- We need 120,000 screws a year for the supply inlets of a panel distribution block. Each drives a loose pad that clamps a 10 to 35 mm² cable on a copper land.
- Datum: the land's clamping face, with heights along the screw's axis.
- A steel frame round the land has an M8 x 1.25 thread from 12.1 to 20.6 mm. A 6 mm hole in its floor, on the same axis, gives access before the land is fitted.
- The pad is 10 x 10 x 2 mm and can't turn in the frame. Its hole is 4.2 mm, countersunk at 90 degrees to 6 mm on the cable side. The screw must push it, lift it, turn freely in it and leave its face flush.
- The pad's clamping face travels from 10 mm down to the land.
- A hexagon key enters through a 7 mm hole in a cover, whose inner face is at 33.8 mm or higher.
- Tightening torque is 3 N·m, repeated at service. Indoors, up to 40 °C.

The screw has to push the pad 10 mm and also draw it back. I cold-head it from C10C steel and roll the thread, which suits 120,000 a year and leaves little waste.

- **Shank, M8 x 19 mm, without a head:** 10 mm of travel, 8.5 mm of thread, 0.1 mm of play and a 0.4 mm chamfer add up to 19 mm. The frame's thread is thus still fully engaged when the pad meets the land.
- **Shoulder:** 3 N·m gives about 3/(0.2 x 0.008) = 1.9 kN. The shoulder presses this on the pad, so the pin only lifts.
- **Pin, 4 mm:** the pad can't pass the M8 thread, so it is joined to the screw inside the frame. A punch through the floor's hole spreads the pin to 5.6 mm in the countersink, flush and with 0.2 mm of end play. The pad then keeps the screw captive.
- **Socket, 4 mm hexagon, 5 mm deep:** it leaves 0.9 mm of steel between its corners and the thread's root. A 5 mm one would leave 0.35 mm.
- **Finish:** case-hardened against wear from retightening, except at the pin, which must stay soft for riveting; then zinc-plated.

The part in CadQuery (millimetres):

```python
"""Clamp screw."""

import math

import cadquery as cq

ETCH = 0.4
PAD = (10, 10, 2)
THREAD = 8
SHANK = 19
SOCKET = (4, 5)
PIN_D = 4
PIN_HEAD = 5.6


def screw_profile(shank=THREAD, riveted=True):
    """Half the screw, as (radius, z); its shoulder is at z = 0, and its pin is riveted loosely and flush in the pad."""
    pin, head, r, end = PIN_D / 2, PIN_HEAD / 2, shank / 2, -PAD[2]
    spare = (head ** 3 - pin ** 3) / (3 * pin ** 2) - (head - pin)
    tip = [(0, end), (head, end), (pin, end + head - pin)] if riveted else [(0, end - spare), (pin, end - spare)]
    return [*tip, (pin, 0), (r - ETCH, 0), (r, ETCH), (r, SHANK - ETCH), (r - ETCH, SHANK), (0, SHANK)]


riveted = True

screw = (
    cq.Workplane("XZ")
    .polyline(screw_profile(riveted=riveted))
    .close()
    .revolve(360, (0, 0, 0), (0, 1, 0))
)
socket = (
    cq.Workplane("XY", origin=(0, 0, SHANK))
    .polygon(6, SOCKET[0] / math.cos(math.pi / 6))
    .extrude(-SOCKET[1])
)

result = screw.cut(socket)
```
